A sewer camera looks along the pipe, and a ring laser rides ahead of it on a tube in line with the lens. This bracket carries the tube from the camera's underside. Distances are from the camera's front face and its axis.

- Camera: a 66 mm barrel. Two M4 threads in its underside, 7 mm either side of the middle, 20.5 behind the front.
- A fill valve under the barrel must stay free; it ends 36 behind the front.
- Tube: carbon, 9 mm, on the axis, its end 63.5 ahead. It must come out for repair.
- Load: an estimated 650 N along the tube in a head-on bump. A side knock should spare the camera.
- Wet sewage.
- 150 a year, without tooling.

A saddle, an arm and a socket in one curved piece suit printing in PA12: no tool, and a cheap spare.

An 8 mm plate hugs the barrel from below and runs forward. From it a fin rises to a 20.6 mm socket on the axis, which holds 26 mm of tube. A set screw in a brass insert grips the tube.

A bump bends the plate, since the tube lies some 35 mm above its middle: 650 x 35 = 23 N m. So a keel doubles the depth to 16 mm. At the weakest place, a cross slot 13 mm ahead of the camera, the stress is about 32 MPa against the nylon's 48.

The fin is only 11 mm thick, the slimmest section against a side knock, so the printed part should break there first. The bracket starts 32.5 mm behind the front and leaves the valve free.

CAD program (build123d, mm):

```python
"""Boom bracket. Its keel spreads a head-on bump at full speed evenly, at under three quarters of the nylon's strength. In a side knock its fin gives way before the camera does.

z runs forward along the camera's axis, and the camera's front face is at z = 110.5; y is up and x to the left."""

from build123d import *

SIDES = (1, -1)  # left, right
DOWN = (0, 0, -1)  # named for the crawler; on this part it points aft
AFT = (0, 1, 0)  # likewise; on this part it points up
CUT, KEEP = Mode.SUBTRACT, Mode.INTERSECT
CLEAR = {2: 2.4, 2.5: 2.9, 3: 3.4, 4: 4.5, 5: 5.5, 6: 6.6}  # ISO 273 medium
BARREL_D = 66
BEZEL_FRONT = 110.5
BOOM_SCREWS = [(s * 7, 90) for s in SIDES]
BRACKET_TOP, BRACKET_BOTTOM, SOCKET_D, SOCKET_END = -28, -36, 20.6, 200
ROD_D = 9
ROD_FROM = 174
ROD_SCREW_AT = 190
INSERT_D = 5
INSERT_L = 4


def on_x(x):
    """Sketch plane (y, z), extruding to the left."""
    return Plane.YZ.offset(x)


def on_y(y):
    """Sketch plane (x, z), extruding down."""
    return Plane.XZ.offset(-y)


def on_z(z):
    return Plane.XY.offset(z)


def outline(corners):
    """A polygon; a third number rounds that corner."""
    if sum(a[0] * b[1] - a[1] * b[0] for a, b in zip(corners, corners[1:] + corners[:1])) < 0:
        corners = corners[::-1]
    with BuildSketch() as sketch:
        Polygon(*[c[:2] for c in corners], align=None)
        for x, y, radius in (c for c in corners if len(c) > 2 and c[2]):
            fillet(sketch.vertices().sort_by_distance((x, y, 0))[0], radius)
    return sketch.sketch


def both_sides(half):
    """The corners of a symmetric outline from those of one half."""
    return half + [(-c[0], *c[1:]) for c in half[::-1]]


def discs(diameter, *centres):
    with BuildSketch() as sketch:
        with Locations(*centres or [(0, 0)]):
            Circle(diameter / 2)
    return sketch.sketch


def slot(start, end, width):
    with BuildSketch() as sketch:
        SlotArc(Edge.make_line(start, end), width)
    return sketch.sketch


def section(corners):
    """Half a turned section, (radius, station) a corner; a third number chamfers that corner."""
    points = []
    for k, corner in enumerate(corners):
        here = Vector(corner[0], 0, corner[1])
        beside = [Vector(c[0], 0, c[1]) for c in (corners[k - 1], corners[(k + 1) % len(corners)])]
        points += [here + (b - here).normalized() * corner[2] for b in beside] if len(corner) > 2 else [here]
    return Face(Wire.make_polygon(points))


def drilled(mouths, way, *steps, lead=0):
    """Holes along way; each step is (diameter, depth), lead the 90 degree countersink at the mouth."""
    corners, top = [(0, 0)], 0
    for diameter, depth in steps:
        corners += [(diameter / 2 + lead, 0), (diameter / 2, lead)] if lead and not top else [(diameter / 2, top)]
        corners, top = corners + [(diameter / 2, depth)], depth
    drill = Solid.revolve(section(corners + [(0, top)]), 360, Axis.Z)
    with Locations(*[Plane(mouth, z_dir=way) for mouth in mouths]):
        add(drill, mode=CUT)


BOOM_SEAT = -38.2
BRACKET_PLAN = [(20.5, 78, 4), (20.5, 125, 10), (17.5, 142, 30), (13, 156, 20), (6.5, 169, 4)]
KEEL_PLAN = [(18, 80, 3), (18, 124, 10), (13, 138, 30), (7.5, 154, 20), (4, 162, 3)]
KEEL_SIDE = [(-35, 78), (-44, 81, 3), (-44, 128, 8), (-41, 140, 20), (-40.5, 154, 10), (-35, 165)]
KEEL_SECTION = [(19, -35), (15.5, -44.5)]
FIN_BLEND = [(-28.5, 153, 12, 15), (-25.5, 157, 7.5, 11.5), (-18, 167, 4.5, 7)]  # height, station, half width and half length of each oval

r, end = SOCKET_D / 2, SOCKET_END
with BuildPart() as bracket:
    extrude(on_y(BRACKET_TOP) * outline(both_sides(BRACKET_PLAN)), amount=BRACKET_TOP - BRACKET_BOTTOM)
    fillet(bracket.faces().sort_by(Axis.Y)[0].edges(), 2)
    fillet(bracket.faces().sort_by(Axis.Y)[-1].edges(), 1)
    with BuildPart():
        extrude(on_y(BRACKET_BOTTOM + 1) * outline(both_sides(KEEL_PLAN)), amount=10)
        extrude(on_x(0) * outline(KEEL_SIDE), amount=20, both=True, mode=KEEP)
        extrude(on_z(70) * outline(both_sides(KEEL_SECTION)), amount=100, mode=KEEP)
    with BuildPart() as fin:
        side = [(BRACKET_TOP - 6, 140), (BRACKET_TOP - 6, 169, 4), (-8, 186, 4), (4, 186, 4), (4, 169, 4), (BRACKET_TOP + 3, 150, 10), (BRACKET_TOP - 1, 140)]
        extrude(on_x(0) * outline(side), amount=5.5, both=True)
        fillet([e for face in fin.faces().filter_by(Plane.YZ) for e in face.edges()], 2)
    loft([on_y(y) * Pos(0, station) * Face(Wire([Edge.make_ellipse(wide, long)])) for y, station, wide, long in FIN_BLEND])
    revolve(Plane.XZ * outline([(0, 167), (r, 167, 9), (r, end - 6, 8), (7, end, 1), (0, end)]), Axis.Z)
    revolve(Plane.XY.offset(ROD_FROM + 4) * outline([(0, 5), (4.5, 5), (4.5, r + 1, 2), (0, r + 1)]), Axis((0, 0, ROD_FROM + 4), AFT))
    extrude(on_z(70) * discs(BARREL_D + 0.1), amount=BEZEL_FRONT + 0.5 - 70, mode=CUT)
    extrude(on_y(0) * slot((-7.5, 123.5), (7.5, 123.5), 4.5), amount=50, mode=CUT)
    drilled([(0, 0, end)], DOWN, (ROD_D + 0.3, end - ROD_FROM), lead=0.5)
    drilled([(0, -r, ROD_SCREW_AT)], AFT, (INSERT_D, INSERT_L + 0.5), (CLEAR[4], r))
    drilled([(x, BOOM_SEAT - 7, station) for x, station in BOOM_SCREWS], AFT, (9.6, 7), (CLEAR[4], 15))

result = bracket.part
```
